The linkages of a wrist exoskeleton have two layers of links. At each pivot one pin joins an upper link to a lower one, which must turn freely.

- Datum: the face where the two links meet.
- Upper link, aluminium or nylon: a seat 3 mm across and 5.2 deep with a 0.3 mm lead-in, then 2.8 mm across to a depth of 5.7. The pin stays fixed here. At all pivots but one, a 2 mm hole beyond lets a punch reach it.
- Lower link, nylon or aluminium: a running bore 3.5 mm across and 5.3 long, then a pocket 4.8 mm across and 1.4, 1.7 or 4.4 deep. Nothing may stand out of the pocket, except at one pivot, where it is only 0.75 deep.
- The pin must keep the links together, with a little end play.
- Worst load: 390 N across the pin beside the end stop, from a hard push on the hand.
- Slow swinging motion, no regular oiling, wiped with cleaners.
- 1,700 a year.

One stepped pin does the work of axle and retainer, so no washer or clip is needed. It is turned from stainless 17-4PH, bought as bar in condition H1150, which stands the cleaners and needs no hardening afterwards.

- **Tip:** knurled, and 3.06 mm across the crests, an interference of 0.06 mm in the 3 mm seat. The crests bite into the seat; a plain tip of that size would overstrain the aluminium. The knurl's roots are at least 2.8 mm across, to bear the bending. The chamfered end starts it.
- **Journal:** 3.44 mm, which leaves 0.06 mm to run in the 3.5 mm bore.
- **Cone:** between tip and journal, it seats in the upper link's lead-in and so sets the depth of pressing.
- **Head:** 4.4 mm across and 1 mm thick. It stands 0.3 mm off the pocket's floor as end play, and ends 0.1 mm inside a 1.4 mm pocket.

The pin is a short cantilever. The load acts at mid-bore, about 2.9 mm from the start of the tip: 390 × 2.9 = 1,130 N mm, or some 400 MPa in a full 3.06 mm section. The knurl's roots are less than 3 mm across, so there it is over 425 MPa, and some 520 MPa at 2.8 mm, the least they may be. Cold-drawn 303 is easier to turn, but it is only sure to bear 400 MPa, so a pin of it could bend at the worst load. 17-4PH in condition H1150 yields at 720 MPa or more, which leaves over a third in hand. The model below draws the tip plain, and notes the steel and the size of the roots at its head. A first linkage should still be proof-loaded.

The part in FreeCAD (millimetres):

```python
"""Pivot pin, of stainless 17-4PH in condition H1150. Its knurled tip is drawn plain, at the size across the crests;
the knurl's roots are at least 2.8 mm across."""

import FreeCAD as App
import Part
from FreeCAD import Vector

BAR_T = 6.7
LEAD_IN = 0.3
JOURNAL_HOLE = 3.5
HEAD_POCKET_DEPTH = 1.4
TIP_HOLE = 3
PIN_HEAD_D, PIN_HEAD_T = 4.4, 1
PIN_JOURNAL_D = JOURNAL_HOLE - 0.06
PIN_TIP_D, PIN_TIP_L = TIP_HOLE + 0.06, 5.3
PIVOT_GRIP = BAR_T - HEAD_POCKET_DEPTH
END_PLAY = 0.3


def pin_profile(grip):
    """z = 0 is the face of the piece that it runs in. The cone between tip and journal seats in the lead-in of the other."""
    tip, journal, head = PIN_TIP_D / 2, PIN_JOURNAL_D / 2, PIN_HEAD_D / 2
    top, apex, neck = PIN_TIP_L, LEAD_IN + TIP_HOLE / 2, -grip - END_PLAY
    return [(0, top), (tip - 0.2, top), (tip, top - 0.5), (tip, apex - tip), (journal, apex - journal), (journal, neck), (head, neck), (head, neck - PIN_HEAD_T), (0, neck - PIN_HEAD_T)]


profile = pin_profile(PIVOT_GRIP)

points = [Vector(x, 0, z) for x, z in profile]
face = Part.Face(Part.makePolygon(points + points[:1]))

result = face.revolve(Vector(0, 0, 0), Vector(0, 0, 1), 360)
Part.show(result)
```
